- Ties a gripper's finger to its post from below, and supports the grip pad's lower edge so that its screws don't carry the wheel.
- Datum: the joint between post and finger; their undersides are level, both 90 mm wide.
- Post: 55 mm deep behind the joint, its lower rear edge rounded to 8 mm, with two M5 threads 41 mm behind the joint. Finger: 62 mm deep, with four M5 threads, 8 and 55 mm ahead. All lie 36 mm either side of the middle.
- Pad: on the finger's front, held by four M5 screws in 5.5 mm holes. Its lower edge is 0.3 mm above the finger's underside. The tyre touches it 74 mm ahead of the joint, and nothing else may touch the tyre.
- Another wheel may lie 37 mm below the finger.
- Load: half a 105 kg wheel on the pad, doubled for fast moves: 1 kN.
- Knocks and dirt. 1,200 a year.

A flat plate reaches all three neighbours, since their undersides are level within 0.3 mm. I laser-cut it from 4 mm S235. With the screw heads it takes 9 of the 37 mm down to the next wheel.

The front edge matters most. It stands 69 mm ahead of the joint: 7 mm under the pad, and 5 mm short of the tyre. The 1 kN load pushes this lip down, away from the finger, so it bends from the front screws, 10.5 mm behind the lip's middle. That is 1,000 × 10.5 Nmm on a section of 79 x 4 mm, without the two holes, which gives 50 MPa. S235 yields at 235.

The pad has to rest on the strap, or its screws take the wheel first. It is 0.3 mm above, and 5.5 mm holes let it drop only 0.25 mm on its M5 screws. So I ask the pad's designer for 6 mm holes, which let it drop 0.5 mm. The pad is set down on the strap before its screws are tightened.

At the back it ends 50 mm behind the joint, 5 mm inside the post's edge, so nothing catches there. That makes 119 x 90 mm, with 3 mm corners. The last 3 mm lie under the post's rounding, up to 0.6 mm off it.

Six 5.5 mm holes take the M5 screws, two in the post and four in the finger. Steel suits the edge, which meets tyres and pallets first.

The model, in CadQuery:

```python
"""Jaw strap. The joint between post and finger is at y = -17, the tyre is toward -y, and the face at z = 4 lies against post and finger."""

import cadquery as cq

CLEAR = {3: 3.4, 4: 4.5, 5: 5.5, 6: 6.6, 8: 9, 10: 11, 12: 13.5, 16: 17.5, 20: 22}

POST_W = 90
POST_IN = -17
POST_OUT = 38
FINGER = (62, 75)  # out from the post, high
STRAP_T, STRAP_TIP = 4, POST_IN - FINGER[0] - 7
STRAP_SCREWS = [(x, y) for y in (24, -25, -72) for x in (-36, 36)]
back = POST_OUT - 5

plate = (
    cq.Workplane("XY")
    .center(0, (back + STRAP_TIP) / 2)
    .rect(POST_W, back - STRAP_TIP)
    .extrude(STRAP_T)
    .edges("|Z")
    .fillet(3)
    .faces(">Z")
    .workplane(origin=(0, 0, 0))
    .pushPoints(STRAP_SCREWS)
    .hole(CLEAR[5])
)

result = plate
```
